This arm carries one rotor of a folding quadcopter, 71 mm from a vertical hinge post 3.9 mm thick. Measure inboard from the rotor's axis and up from the arm's lowest face. A motor, 8 mm across and 16 long, lies along the arm from 9 mm inboard, its axis 5.85 up. A gear 15.2 mm across turns round the rotor shaft, up to 8.6. Two bushes, 4.5 mm across the narrow crests of a straight knurl and 2 long, start 4.7 and 9.7 up. The propeller's hub turns above them, its neck 4.4 mm across from 11.8 up. The body leaves 3.6 to 11.1 up for the hinge end, but ribs beside the post come down to 10.8; a greased O-ring, 3.7 x 1 mm, lies round the post under the arm and presses it against them. A sprung finger, its nose 5.05 mm from the post's axis and its tip 5.6 up, must hold the arm open and after 110° of folding. A cover closes the underside with 1.4 mm screws 9.7 mm inboard, 5.8 to each side, and 56 mm inboard. Two 0.6 mm leads leave upward within 4.5 mm of the post's axis. A guard clips to the arm's outer end, in a catch 4 mm wide that starts 10.3 mm outboard and 3.4 up. Thrust reaches 0.46 N; 200,000 a year.

Motor, gear and leads all go in from below, so the arm is an open channel in ABS with 1 mm walls, moulded without side cores.

- It is 11.7 mm high over the motor and 7 mm deep at the hinge, to fit the body's slot. Saddle ribs seat the motor, and three vents open above it.
- The bushes sit in a tower that hangs from the roof of an 18 mm pod. One seat opens upward and one downward, so each mould half forms its own. At 4.44 mm they grip the bushes.
- Thrust bends the root by 0.46 × 71 = 33 N mm. The side walls there thicken to about 2.3 mm, which gives roughly 1 MPa. Knocks matter more than flight.
- Two bumps on the eye reach 5.7 mm from the hinge axis, so the finger springs 0.65 mm. It rides up a 30° flank and is held by one of 52°.
- The leads leave through a slot 3.6 mm from the hinge axis.

CAD program (CadQuery, mm):

```python
"""Rear right arm."""

import math
import cadquery as cq

WALL = 1.0
RIB = 1.0
SHELL_RIB = 1.2
DRAFT, RIB_DRAFT, SHUT_DRAFT = 1.0, 0.6, 3.0
PLAY, TIGHT, LEAD_IN = 0.1, 0.05, 0.3
PILOT, BOSS = 1.1, 3.1  # for 1.4 mm tapping screws
ARM_L, ARM_SWEEP, ARM_FOLD = 71, 27, 110  # the folded angle
ARM_W, ARM_H, ARM_BASE, COVER_T = 10.4, 11.7, -1, 1.1
ARM_LOW, ARM_TOP, ARM_RAMP, ARM_STEP, ARM_EDGE = 3.8, 10.8, (-46, -52.5), (-45, -54), 1.2
POD_R, POD_H, POD_EDGE, POD_BLEND = 9, 14.2, 2.2, 0.8
LEDGE_X, LEDGE_R, LEDGE_H = 4.6, 7.2, 7.2
GUARD_W, GUARD_X, GUARD_Z = 4, 10.3, 3.4  # catch for the clip-on guard
VENT_X, VENT_PITCH, VENT_L, VENT_W = -17.5, 5, 3.4, 2.4
EAR_X = -9.7
EAR_Y = 5.8
EAR_D = 3.5
EAR_TOP = 2.5
EAR_BOSS_TOP = 8
ROOT_SCREW_X, CUP_DEPTH = -56, 1.3
ARM_RIBS, WIRE_GAP = (-32, -39), 2.4
ROOT_WALL, ROOT_TAPER = 2.3, (-37, -50)  # the side walls thicken toward the eye
EYE_BORE, EYE_LAND = 4.1, 5.9
WIRE_R, WIRE_SLOT = 3.6, 1  # the leads' way out, within 4.5 mm of the post's axis
RING_SEAT = 6.5
PIVOT_RING_ROOM = 0.85
RING_SINK = PIVOT_RING_ROOM - 2 * PLAY  # depth of the O-ring's recess under the eye
BUMP_R, BUMP_GRIP, BUMP_LEAD, CREST, HOLD_FLANK, RIDE_FLANK = 5.7, 1.4, 7.7, 0.3, 52, 30  # detent
MOTOR_D = 8
MOTOR_L = 16
MOTOR_X = -9
MOTOR_Z = 5.85
SADDLE_X = (-9.5, -20)
MOTOR_PLAY = 0.3
BUSH_D = 4.5
BUSH_L = 2
BUSH_Z = (4.7, 9.7)
BUSH_SEAT = 4.44
WELL_D, TOWER_BORE = 5.2, 3
WELL_Z = BUSH_Z[1] + BUSH_L
FINGER_TIP = 5.6


def lean(height, draft=DRAFT):
    return abs(height) * math.tan(math.radians(draft))


def polar(r, angle):
    return r * math.cos(math.radians(angle)), r * math.sin(math.radians(angle))


def pad(x0, x1, y0, y1, z0, z1, draft=0.0):
    """A block drawn at z0 and extruded to z1; a positive draft narrows it on the way."""
    if draft < 0:
        grow = lean(z1 - z0, -draft)
        return pad(x0 - grow, x1 + grow, y0 - grow, y1 + grow, z1, z0, -draft)
    middle = ((x0 + x1) / 2, (y0 + y1) / 2, z0)
    return cq.Workplane("XY", origin=middle).rect(x1 - x0, y1 - y0).extrude(z1 - z0, taper=draft)


def pin(at, d, z0, z1, draft=0.0):
    """A round boss, peg or hole, d across at z0; a positive draft narrows it toward z1."""
    h, base, way = abs(z1 - z0), cq.Vector(*at, z0), cq.Vector(0, 0, z1 - z0)
    if draft:
        return cq.Workplane(obj=cq.Solid.makeCone(d / 2, d / 2 - lean(h, draft), h, base, way))
    return cq.Workplane(obj=cq.Solid.makeCylinder(d / 2, h, base, way))


def lead_in(at, d, mouth, way, size=LEAD_IN):
    """The chamfer at the mouth of a hole that runs up (way 1) or down (-1)."""
    return pin(at, d + 2 * size, mouth, mouth + way * (size + PLAY), 45)


def below_arm(rise=0.0):
    """All that lies under the arm's stepped lower edge."""
    start, end = ARM_RAMP
    shift = rise * math.tan(math.atan2(ARM_LOW, start - end) / 2)
    side = [(start + shift, rise), (end + shift, ARM_LOW + rise), (-130, ARM_LOW + rise), (-130, -60), (60, -60), (60, rise)]
    return cq.Workplane("XZ").polyline(side).close().extrude(30, both=True)


def pod_outline(wall):
    """The pod's lower part: the drum, drawn out into a ledge."""
    turn = math.degrees(math.acos((POD_R - LEDGE_R) / LEDGE_X))
    a, b = polar(POD_R - wall, turn), polar(LEDGE_R - wall, turn)
    return (
        cq.Workplane("XY")
        .moveTo(*a)
        .threePointArc((wall - POD_R, 0), (a[0], -a[1]))
        .lineTo(LEDGE_X + b[0], -b[1])
        .threePointArc((LEDGE_X + LEDGE_R - wall, 0), (LEDGE_X + b[0], b[1]))
        .close()
    )


def arm_side(top, wall):
    """One side of the arm's section: it leans, and ends in a round edge."""
    r, top = ARM_EDGE - 0.8 * wall, top - wall
    foot, y = (ARM_W / 2 - wall - lean(1) * z for z in (ARM_BASE, top - r))
    return [(foot, ARM_BASE), (y, top - r), (y - 0.3 * r, top - 0.3 * r), (y - r, top)]


def arm_section(x, top, wall):
    """The arm's section at x: leaning sides, and a top with round edges."""
    right = arm_side(top, wall)
    left = [(-y, z) for y, z in right]
    return (
        cq.Workplane("YZ", origin=(x, 0, 0))
        .moveTo(*right[0])
        .lineTo(*right[1])
        .threePointArc(right[2], right[3])
        .lineTo(*left[3])
        .threePointArc(left[2], left[1])
        .lineTo(*left[0])
        .close()
        .val()
    )


def arm_body(wall=0.0):
    """The arm's skin with its eye and pod, or the room a wall inside it."""
    start, end = ARM_STEP
    step = []
    for k in range(7):
        s = (1 - math.cos(k * math.pi / 6)) / 2
        step.append(arm_section(end + (start - end) * k / 6, ARM_TOP + s * (ARM_H - ARM_TOP), wall))
    side = arm_side(ARM_TOP, wall)
    eye = (
        cq.Workplane("YZ", origin=(-ARM_L, 0, 0))
        .moveTo(0, ARM_BASE)
        .lineTo(*side[0])
        .lineTo(*side[1])
        .threePointArc(side[2], side[3])
        .lineTo(0, ARM_TOP - wall)
        .close()
        .revolve(180, (0, 0, 0), (0, 1, 0))
    )
    drum = (
        pin((0, 0), 2 * (POD_R - wall - lean(1) * ARM_BASE), ARM_BASE, POD_H - wall, DRAFT)
        .faces(">Z")
        .edges()
        .fillet(POD_EDGE - wall)
    )
    # root, a rounded step, and the deep part round the motor
    body = (
        cq.Workplane(obj=cq.Solid.makeLoft([arm_section(-ARM_L, ARM_TOP, wall), step[0]], True))
        .union(cq.Workplane(obj=cq.Solid.makeLoft(step)))
        .union(cq.Workplane(obj=cq.Solid.makeLoft([step[-1], arm_section(0, ARM_H, wall)], True)))
        .union(eye)
        .union(drum)
    )
    if not wall:
        corner = cq.selectors.BoxSelector((-POD_R, -POD_R, WALL), (-POD_R / 2, POD_R, POD_H))
        body = body.edges(corner).fillet(POD_BLEND)
    return body.union(pod_outline(wall + PLAY / 2).extrude(LEDGE_H - wall, taper=DRAFT))


def root_walls():
    """The solid eye and the thick walls of the root, round the leads' channel."""
    start, end = ROOT_TAPER
    wide, narrow = ARM_W / 2 - WALL / 2, ARM_W / 2 - ROOT_WALL
    # the funnel's tip lies within the straight channel
    tip_x, tip = 2 * end - start, 2 * narrow - wide
    funnel = (
        cq.Workplane("XY", origin=(0, 0, ARM_BASE))
        .polyline([(start, wide), (tip_x, tip), (tip_x, -tip), (start, -wide)])
        .close()
        .extrude(POD_H - ARM_BASE, taper=DRAFT)
    )
    return (
        pad(-ARM_L - ARM_W, start - WALL, -ARM_W, ARM_W, ARM_BASE, POD_H)
        .cut(pad(EYE_LAND / 2 - ARM_L, start, -narrow, narrow, ARM_BASE, POD_H, DRAFT))
        .cut(funnel)
    )


def bumps():
    """The two detent bumps on a right arm's eye: the finger rides up the shallow flank, and holds behind the steep one."""
    hold, ride = (CREST / 2 + 1 / math.tan(math.radians(flank)) for flank in (HOLD_FLANK, RIDE_FLANK))
    for turn, way in ((180 - ARM_SWEEP + BUMP_LEAD, -1), (180 - ARM_SWEEP + ARM_FOLD - BUMP_LEAD, 1)):
        bump = [(BUMP_R, -way * CREST / 2), (BUMP_R, way * CREST / 2), (BUMP_R - 1, way * ride), (BUMP_R - 1, -way * hold)]
        yield (
            cq.Workplane("XY", origin=(0, 0, ARM_LOW))
            .polyline(bump)
            .close()
            .extrude(FINGER_TIP + BUMP_GRIP - ARM_LOW, taper=RIB_DRAFT)
            .rotate((0, 0, 0), (0, 0, 1), -turn)
            .translate((-ARM_L, 0, 0))
        )


half = ARM_W / 2 - WALL / 2

# bearing tower, root, and the inner boss of the cover's screw
inside = (
    pin((0, 0), BUSH_D + 2 * RIB, BUSH_Z[0], POD_H, -RIB_DRAFT)
    .union(pin((0, 0), WELL_D + 2 * WALL, WELL_Z - WALL, POD_H, -DRAFT))
    .union(root_walls().cut(below_arm()))
    .union(pin((ROOT_SCREW_X, 0), BOSS, ARM_LOW + CUP_DEPTH + WALL, POD_H, -RIB_DRAFT))
)

# the motor lies in two saddles, between two end stops
can = cq.Workplane("YZ", origin=(MOTOR_X - MOTOR_L, 0, MOTOR_Z)).circle(MOTOR_D / 2).extrude(MOTOR_L + 2)
for x in SADDLE_X:
    inside = inside.union(pad(x - SHELL_RIB / 2, x + SHELL_RIB / 2, -half, half, MOTOR_Z, POD_H, -RIB_DRAFT).cut(can))
for x in (MOTOR_X + TIGHT, MOTOR_X - MOTOR_L - MOTOR_PLAY - RIB):
    inside = inside.union(pad(x, x + RIB, -half, half, MOTOR_Z + 2.2, POD_H, -RIB_DRAFT))

# ribs that seat the cover and guide the leads
ribs = [pad(x - RIB / 2, x + RIB / 2, WIRE_GAP / 2, half, 0, POD_H, -RIB_DRAFT).cut(below_arm(COVER_T)) for x in ARM_RIBS]
ribs.append(pad(POD_R - 0.3, LEDGE_X + LEDGE_R, 2.8, 2.8 + RIB, COVER_T, LEDGE_H, -RIB_DRAFT))
for rib in ribs:
    inside = inside.union(rib).union(rib.mirror("XZ"))
inside = inside.intersect(arm_body(WALL / 2))

arm = arm_body()

# screw bosses beside the motor
for side in (-1, 1):
    boss = pin((EAR_X, side * EAR_Y), BOSS, EAR_TOP, EAR_BOSS_TOP, DRAFT)
    arm = arm.union(boss.faces(">Z").edges().chamfer(0.4))
for bump in bumps():
    arm = arm.union(bump)

notch = pad(EAR_X - EAR_D / 2 - PLAY, EAR_X + EAR_D / 2 + PLAY, 3, EAR_Y + EAR_D / 2, -1, EAR_TOP)
arm = arm.cut(arm_body(WALL)).cut(below_arm()).cut(notch).cut(notch.mirror("XZ")).union(inside)

# the hub's well, the bushes' seats, the tower's bore, the pivot's bore with its O-ring's recess, and the guard's catch
arm = (
    arm.cut(pin((0, 0), WELL_D, WELL_Z, POD_H + 1, -DRAFT))
    .cut(pin((0, 0), BUSH_SEAT, BUSH_Z[1], WELL_Z))
    .cut(pin((0, 0), TOWER_BORE, BUSH_Z[0] + BUSH_L, BUSH_Z[1], -DRAFT))
    .cut(pin((0, 0), BUSH_SEAT, BUSH_Z[0], BUSH_Z[0] + BUSH_L))
    .cut(pin((-ARM_L, 0), EYE_BORE, ARM_LOW + RING_SINK, POD_H, -RIB_DRAFT))
    .cut(lead_in((-ARM_L, 0), EYE_BORE, ARM_TOP + PLAY / 2, -1, LEAD_IN + PLAY))
    .cut(pin((-ARM_L, 0), RING_SEAT, ARM_LOW, ARM_LOW + RING_SINK))
    .cut(pad(GUARD_X, GUARD_X + 3, -GUARD_W / 2, GUARD_W / 2, GUARD_Z, LEDGE_H + 1, -SHUT_DRAFT))
)

# screw pilots
for side in (-1, 1):
    arm = arm.cut(pin((EAR_X, side * EAR_Y), PILOT, EAR_TOP, EAR_BOSS_TOP - WALL))
arm = arm.cut(pin((ROOT_SCREW_X, 0), PILOT, ARM_LOW, POD_H))

# vents over the motor, and the leads' way out beside the pivot
vents = (
    cq.Workplane("XY", origin=(VENT_X, 0, ARM_H - WALL - PLAY))
    .rarray(VENT_PITCH, 1, 3, 1)
    .rect(VENT_L, VENT_W)
    .extrude(2 * WALL)
    .edges("|Z")
    .fillet(0.5)
)
way_out = (
    cq.Workplane("XY", origin=(WIRE_R - ARM_L, 0, ARM_TOP - WALL - PLAY))
    .rect(WIRE_SLOT, WIRE_GAP)
    .extrude(2 * WALL)
    .edges("|Z")
    .fillet(0.4)
)
result = arm.cut(vents).cut(way_out)
```
